A water-cooled servo motor needs a body that holds its stator, a steel pack 120.09 mm in diameter and 140 long that starts 27 mm from the front end face and reacts 61 N m. The pack has a groove 4.2 wide and 3.5 deep along its underside. End shields 190 mm apart enter the body with spigots 119.96 in diameter and 7 long, each with a 4 mm dowel 30 mm to the right of the axis, seen from the front, and 72 above it. Eight M5 bolts draw them together, 72.5 mm from the axis toward each of the four sides and 41 either side of centre. Some 930 W must pass into 4 l/min of water at up to 6 bar, through two G1/4 fittings near the rear of the right side, seen from the front, and no leak may reach the winding. The machine leaves 180 mm of width; we build 600 a year.

Heat has to cross a short metal path and the water needs long straight ways, so I extrude the body in 6063-T6. The die forms eight 7 mm water ways, 4.5 mm from the bore, and eight 6 mm bolt ways in lobes at the edges. V-shaped corners leave out metal where neither runs.

Milled grooves 6 wide and 9 deep link the water ways into one path. Their 54 mm² exceeds a way's 38 mm², so they don't throttle it. Above them, a seat from 126 to 146 mm in diameter and 3 deep takes a welded ring at each end. A 1 mm deep notch at the underside drains any weep outward.

The bore is finished to 120 after welding, which gives the pack 0.09 mm of grip. A land of 118 stops it at 27 mm. Since a hot aluminium body lets go of steel, four reamed holes in the underside take 4 mm pins: two in the pack's groove against turning, two behind it.

The part in CadQuery (millimetres):

```python
"""Housing.

Its front end face is at z = 0, with z rearward, y upward and x to the left as seen from the front.
Sizes that end in _X are counted from the motor's mounting face, which lies HOUSING_X ahead of that end face.
"""

import cadquery as cq
from math import cos, radians, sin, tan

RING_LEAD_IN = 1.5
BREAK = 0.5
PIN_D, PIN_GRIP, PIN_MOUTH_D = 4, 0.03, 4.8  # ISO 2338, pressed into reamed holes
DOWEL_L, DOWEL_SUNK, DOWEL_HOLE_D = 8, 4, 4.3  # a dowel clocks each joint, so that it closes one way only
DOWEL_HOLE_DEPTH = DOWEL_L - DOWEL_SUNK + BREAK
BODY_W = 156
HOUSING_X, HOUSING_L = 57, 190
LOBE_R, LOBE_SIDE = 5.5, 41
LOBE_OUT = BODY_W / 2 - LOBE_R
FLANK_ANGLE, VALLEY_R = 24, 6
FLUTE_R, FLUTE_PITCH = 1.25, 29
BORE_D, SHOULDER_D = 120, 118
SPIGOT_L = 7
WATER_D, WATER_CIRCLE, WATER_ANGLE = 7, 136, 25
LINK_W, LINK_DEPTH = 6, 9
CAP_BORE_D = 126
CAP_D = 146
CAP_SEAT_DEPTH = 3
WEEP_W, WEEP_DEPTH = 6, 1  # what a weld might let through runs out here, and never presses on the spigot's O-ring
SHIELD_DOWEL_SPOT = (-30, 72)
PORT_X = 228
PORT_D = 13.157
PORT_CORE_D = 11.8
PORT_THREAD = 12
PORT_DEPTH = 15
PORT_MOUTH_D = 14.5
PORT_SIDE = WATER_CIRCLE / 2 * sin(radians(WATER_ANGLE))
TIE_HOLE_D = 6
STACK_X, SHEET_T, SHEETS = 84, 0.5, 280
STACK_L = SHEETS * SHEET_T
STACK_END_X = STACK_X + STACK_L
STOP_PIN_SIDE = 8
STOP_PIN_PLAY = 1  # the pins pass the longest stack, and the potting fills what is left
KEY_PIN_SPOTS = [(0, STACK_X + STACK_L * share) for share in (0.25, 0.75)]  # in the lower notch: they guide the stator in, and take its torque
STOP_PIN_SPOTS = [(side * STOP_PIN_SIDE, STACK_END_X + STOP_PIN_PLAY + PIN_D / 2) for side in (-1, 1)]  # behind the stack: they keep it at its shoulder when the housing is hot


def polar(radius, angle):
    return radius * cos(radians(angle)), radius * sin(radians(angle))


def turned(point, angle):
    c, s = polar(1, angle)
    return point[0] * c - point[1] * s, point[0] * s + point[1] * c


TIE_SPOTS = [turned((LOBE_OUT, side * LOBE_SIDE), 90 * k) for k in range(4) for side in (-1, 1)]
FLUTE_SPOTS = [turned((BODY_W / 2, side * FLUTE_PITCH / 2), 90 * k) for k in range(4) for side in (-1, 1)]
WATER_SPOTS = [polar(WATER_CIRCLE / 2, 90 * k + side * WATER_ANGLE) for k in range(4) for side in (-1, 1)]
FRONT_LINKS = [(90 * k + WATER_ANGLE, 90 - 2 * WATER_ANGLE) for k in range(4)]  # start and sweep, across the corners
REAR_LINKS = [(90 * k - WATER_ANGLE, 2 * WATER_ANGLE) for k in (-1, 0, 1)]  # along each face but that of the ports


def revolved(points, origin=(0, 0, 0)):
    """The solid whose half section runs through (radius, z), about the upright axis through origin."""
    return cq.Workplane("XZ", origin=origin).polyline(points).close().revolve(360, (0, 0), (0, 1))


def link(start, sweep, z, depth):
    """A round-ended slot along the water circle, from z."""
    middle, inner, outer = WATER_CIRCLE / 2, (WATER_CIRCLE - LINK_W) / 2, (WATER_CIRCLE + LINK_W) / 2
    end = start + sweep
    return (
        cq.Workplane("XY", origin=(0, 0, z))
        .moveTo(*polar(outer, start))
        .threePointArc(polar(outer, start + sweep / 2), polar(outer, end))
        .threePointArc(turned((middle, LINK_W / 2), end), polar(inner, end))
        .threePointArc(polar(inner, start + sweep / 2), polar(inner, start))
        .threePointArc(turned((middle, -LINK_W / 2), start), polar(outer, start))
        .close()
        .extrude(depth)
    )


def body_corners():
    """The housing's outline: four faces, each between two lobes, and four V-shaped corners."""
    edge = LOBE_SIDE + LOBE_R * tan(radians(45 - FLANK_ANGLE / 2))
    slope = tan(radians(FLANK_ANGLE))
    valley = (edge + slope * BODY_W / 2) / (1 + slope)
    quarter = [(BODY_W / 2, edge), (valley, valley), (edge, BODY_W / 2)]
    return [turned(c, 90 * k) for k in range(4) for c in quarter]


def in_valley(edge):
    """Whether an upright edge lies on a diagonal of the body."""
    return abs(abs(edge.Center().x) - abs(edge.Center().y)) < 1e-3


housing = (
    cq.Workplane("XY")
    .polyline(body_corners())
    .close()
    .extrude(HOUSING_L)
    .edges("|Z")
    .filter(lambda e: not in_valley(e))
    .fillet(LOBE_R)
    .edges("|Z")
    .filter(in_valley)
    .fillet(VALLEY_R)
)
housing = housing.cut(
    cq.Workplane("XY")
    .pushPoints(FLUTE_SPOTS)
    .circle(FLUTE_R)
    .pushPoints(TIE_SPOTS)
    .circle(TIE_HOLE_D / 2)
    .pushPoints(WATER_SPOTS)
    .circle(WATER_D / 2)
    .extrude(HOUSING_L)
)

# Registers for the shields, and the shoulder that stops the stator
r, land, mouth = BORE_D / 2, SHOULDER_D / 2, BORE_D / 2 + RING_LEAD_IN * tan(radians(30))
register, shoulder = SPIGOT_L + 1, STACK_X - HOUSING_X
housing = housing.cut(
    revolved([(0, 0), (mouth, 0), (r, RING_LEAD_IN), (r, register), (land, register), (land, shoulder), (r, shoulder),
              (r, HOUSING_L - RING_LEAD_IN), (mouth, HOUSING_L), (0, HOUSING_L)])
)

for end, way, links in ((0, 1, FRONT_LINKS), (HOUSING_L, -1, REAR_LINKS)):
    # The seat of a water cap, and the weep notch that drains it at the underside
    face = cq.Workplane("XY", origin=(0, 0, end))
    housing = housing.cut(face.circle(CAP_D / 2).circle(CAP_BORE_D / 2).extrude(way * CAP_SEAT_DEPTH))
    housing = housing.cut(
        cq.Workplane("XY", origin=(0, -BODY_W / 2, end))
        .rect(WEEP_W, BODY_W - WATER_CIRCLE)
        .extrude(way * WEEP_DEPTH)
    )
    # Links that make one path of the eight water holes
    for start, sweep in links:
        housing = housing.cut(link(start, sweep, end + way * CAP_SEAT_DEPTH, way * LINK_DEPTH))
    # A blind hole with a lead-in, drilled to go over the shield's dowel
    r, mouth = DOWEL_HOLE_D / 2, PIN_MOUTH_D / 2
    wall = [(0, 0), (mouth, 0), (r, mouth - r), (r, DOWEL_HOLE_DEPTH), (0, DOWEL_HOLE_DEPTH + r * tan(radians(20)))]
    housing = housing.cut(revolved([(x, way * depth) for x, depth in wall], (*SHIELD_DOWEL_SPOT, end)))

# Coolant inlet and outlet, G1/4
port_spots = [(PORT_X - HOUSING_X, side * PORT_SIDE) for side in (-1, 1)]
housing = (
    housing.copyWorkplane(cq.Workplane("ZY", origin=(-BODY_W / 2, 0, 0)))
    .pushPoints(port_spots)
    .cskHole(PORT_D, PORT_MOUTH_D, 90, PORT_THREAD)
    .pushPoints(port_spots)
    .hole(PORT_CORE_D, PORT_DEPTH)
)

# Holes in the underside for the stator's pins, between two water holes
housing = (
    housing.copyWorkplane(cq.Workplane("XZ", origin=(0, -BODY_W / 2, 0)))
    .pushPoints([(side, x - HOUSING_X) for side, x in KEY_PIN_SPOTS + STOP_PIN_SPOTS])
    .cskHole(PIN_D - PIN_GRIP, PIN_MOUTH_D, 90, BODY_W / 2)
)

result = housing
```
